A toothed belt runs along the outside of a robot's forearm and needs a cover. Origin: wrist axis on the forearm's flat seat; x toward the elbow, z up, y outward, mm.

The seat's outline runs round these circles (x, z, radius; minus means hollow): (0,0,52), (52,−66,−30), (310,−483,−500), (327,34,16), (318,80,25), (265,−295,400), (39,78,−31). Its rim is 10 wide. M4 threads: (−47,0), (8,46), (8,−46), (160,86), (160,−1), (310,100), (324,22.5).

Pulleys at (0,0) and (243,60), 35 across, stand up to y 16. Warm motors behind the second one make the air breathe, so two snap-in membrane vents for 4 mm holes belong near there.

The cover keeps fingers and dust out, carries no load, and is seen by every customer. 300 a year.

With no load to carry and 300 pieces a year, an injection mould this size wouldn't earn its cost. I form the cover from 3 mm ABS sheet over a simple tool, which leaves a wall of about 2.4.

Forming suits a shallow tray with a flat flange. The flange follows the seat's outline and is just under 10 mm wide, so it lies on the rim and takes seven 4.5 mm screw holes. Inside it the crown rises 22 mm above the seat. Its inner face is at 19.6, which clears the pulleys by 3.6.

The crown's sides lean by about 3.5° so that the sheet comes off the tool. Its upper edge is rounded to 4.5 mm, where a sharp corner would stretch thin. Two 4 mm holes at (306,76) and (268,64) take the vents above the motors. Outline and holes are trimmed after forming.

The part in CadQuery (millimetres):

```python
"""Right cover. The axes point as in the brief, but the origin lies 630 toward the elbow and 66 inward: the wrist axis on the seat is at (-630, 66, 0) here."""

import math
import cadquery as cq

FOREARM_LENGTH = 630  # along x, from the origin here to the wrist axis
CLEARANCE = {3: 3.4, 4: 4.5, 5: 5.5, 6: 6.6, 8: 9, 10: 11, 12: 13.5, 14: 15.5}  # ISO 273


def across_y(level):
    """The workplane across y at that level; its coordinates are x and z, and its normal is -y."""
    return cq.Workplane("XZ", origin=(0, level, 0))


def polar(radius, angle, centre=(0, 0)):
    return (centre[0] + radius * math.cos(math.radians(angle)), centre[1] + radius * math.sin(math.radians(angle)))


def arcs(circles, inset=0):
    """Start, middle and end of each arc of the outline that runs anticlockwise round the circles."""
    circles = [(u, v, r - inset) for u, v, r in circles]
    normals = []
    for (u0, v0, r0), (u1, v1, r1) in zip(circles, circles[1:] + circles[:1]):
        normals.append(math.degrees(math.atan2(v1 - v0, u1 - u0) - math.acos((r0 - r1) / math.hypot(u1 - u0, v1 - v0))))
    runs = []
    for (u, v, r), enter, leave in zip(circles, normals[-1:] + normals, normals):
        swept = (leave - enter) % 360 if r > 0 else -((enter - leave) % 360)
        runs.append([polar(r, enter + swept * share, (u, v)) for share in (0, 0.5, 1)])
    return runs


def outline(circles, level, inset=0):
    (start, middle, end), *others = arcs(circles, inset)
    sketch = across_y(level).moveTo(*start).threePointArc(middle, end)
    for start, middle, end in others:
        sketch = sketch.lineTo(*start).threePointArc(middle, end)
    return sketch.close()


J5_AXIS = (-FOREARM_LENGTH, 0)
PRONG_R = 52
PRONG_OUTER = 66
COVER = [(*J5_AXIS, PRONG_R), (-578, -66, -30), (-320, -483, -500), (-303, 34, 16), (-312, 80, 25), (-365, -295, 400), (-591, 78, -31)]
COVER_RIM = 10
COVER_TOP = 88
COVER_SPOTS = [(-677, 0), (-622, 46), (-622, -46), (-470, 86), (-470, -1), (-320, 100), (-306, 22.5)]
COVER_WALL = 2.4  # formed from 3 mm sheet
VENT_SPOTS = [(-324, 76), (-362, 64)]  # in the right cover
VENT_D = 4


def cover_crown(inset, top):
    """The raised middle of a forearm cover."""
    wires = [outline(COVER, PRONG_OUTER - 1, inset).val(), outline(COVER, top, inset + 1.4).val()]
    crown = cq.Workplane(obj=cq.Solid.makeLoft(wires, True))
    return crown.faces(">Y").edges().fillet(top - COVER_TOP + 4.5)


below_seat = across_y(PRONG_OUTER).center(-480, 0).rect(1000, 1000).extrude(5)
screw_holes = across_y(PRONG_OUTER).pushPoints(COVER_SPOTS).circle(CLEARANCE[4] / 2).extrude(-COVER_WALL)
vents = across_y(COVER_TOP).pushPoints(VENT_SPOTS).circle(VENT_D / 2).extrude(COVER_WALL + 1)

result = (
    outline(COVER, PRONG_OUTER)
    .extrude(-COVER_WALL)
    .union(cover_crown(COVER_RIM - 0.4, COVER_TOP))
    .cut(cover_crown(COVER_RIM - 0.4 + COVER_WALL, COVER_TOP - COVER_WALL))
    .cut(below_seat)
    .cut(screw_holes)
    .cut(vents)
)
```
